- Pivot for one end of a gas strut that holds up a robot's lid. One sits on the body wall, one on the lid.
- Strut: 400 N, eye 10 wide with an 8.1 bore. The eye's middle must run 12 outside the mounting face.
- Mounting: sheet with a stiffening plate, 5 thick on the wall and 6 on the lid, hole 8.3. A washer 1.6 thick and an M8 lock nut 9.2 high go on the back.
- The eye swings as the lid opens by 45°, and has to come off without undoing the nut.
- The pin must be held from outside while the nut is tightened.
- 800 a year; indoor use.

The eye needs a smooth journal and the thin sheet a firm clamp, so one turned pin does both. It is 303 stainless bar, made in two chuckings.

A collar 20 across bears on the sheet, and the nut draws it tight. It is 6.8 long, which puts a 10 mm eye with 0.2 play each side exactly 12 out. Two flats, 17 apart, take a spanner.

Beyond the collar the journal is a plain 8 mm. The strut bends it with 400 x 5.2 = 2.1 N m at the collar, or 41 MPa. A groove 7 across and 1 wide takes an E-clip, so the eye comes off without touching the nut.

On the other side the shank is 20 long. The longest stack, 6 + 1.6 + 9.2, needs 16.8. Its first 4 mm are plain; that is less than the thinnest sheet stack, so the nut always clamps before its thread runs out.

The model, in build123d:

```python
"""Strut pin. Its nut draws the collar tight; the strut's eye turns on the plain journal, between collar and clip. 400 N bend it with 41 MPa."""

from build123d import *

def both(*values):
    return [s * v for v in values for s in (-1, 1)]


POST_Y = 250.5
POST_D = 45
POST_IN = POST_Y - POST_D / 2
STRUT_Y = 240
EYE_W = 10
EYE_PLAY = 0.2
PIVOT_D = 8
PIVOT_SHANK = 20
COLLAR_D = 20
COLLAR_FLATS = 17
E_GROOVE_D = 7
E_GROOVE_W = 1
COLLAR_L, E_GROOVE_Z = (STRUT_Y - POST_IN + side for side in both(EYE_W / 2 + EYE_PLAY))
PIVOT_TIP = E_GROOVE_Z + 4
PIVOT_PROFILE = [(PIVOT_D / 2 - 1, -PIVOT_SHANK), (PIVOT_D / 2, 1 - PIVOT_SHANK), (PIVOT_D / 2, 0), (COLLAR_D / 2, 0),
                 (COLLAR_D / 2, COLLAR_L), (PIVOT_D / 2, COLLAR_L), (PIVOT_D / 2, PIVOT_TIP - 1), (PIVOT_D / 2 - 1, PIVOT_TIP)]


def block(x0, x1, y0, y1, z0, z1, mode=Mode.ADD):
    with Locations(((x0 + x1) / 2, (y0 + y1) / 2, (z0 + z1) / 2)):
        Box(abs(x1 - x0), abs(y1 - y0), abs(z1 - z0), mode=mode)


def turned(profile, mode=Mode.ADD):
    """A profile of (radius, z) revolved about z."""
    with BuildSketch(Plane.XZ) as section:
        Polygon(*profile, align=None)
    revolve(section.sketch, Axis.Z, mode=mode)


def ring(bore, d, z0, z1, mode=Mode.ADD):
    turned([(bore / 2, z0), (d / 2, z0), (d / 2, z1), (bore / 2, z1)], mode)


with BuildPart() as pin:
    turned([(0, -PIVOT_SHANK), *PIVOT_PROFILE, (0, PIVOT_TIP)])
    ring(E_GROOVE_D, COLLAR_D, E_GROOVE_Z, E_GROOVE_Z + E_GROOVE_W, Mode.SUBTRACT)
    block(-COLLAR_D, COLLAR_D, -COLLAR_FLATS / 2, COLLAR_FLATS / 2, -PIVOT_SHANK, PIVOT_TIP, Mode.INTERSECT)

result = pin.part
```
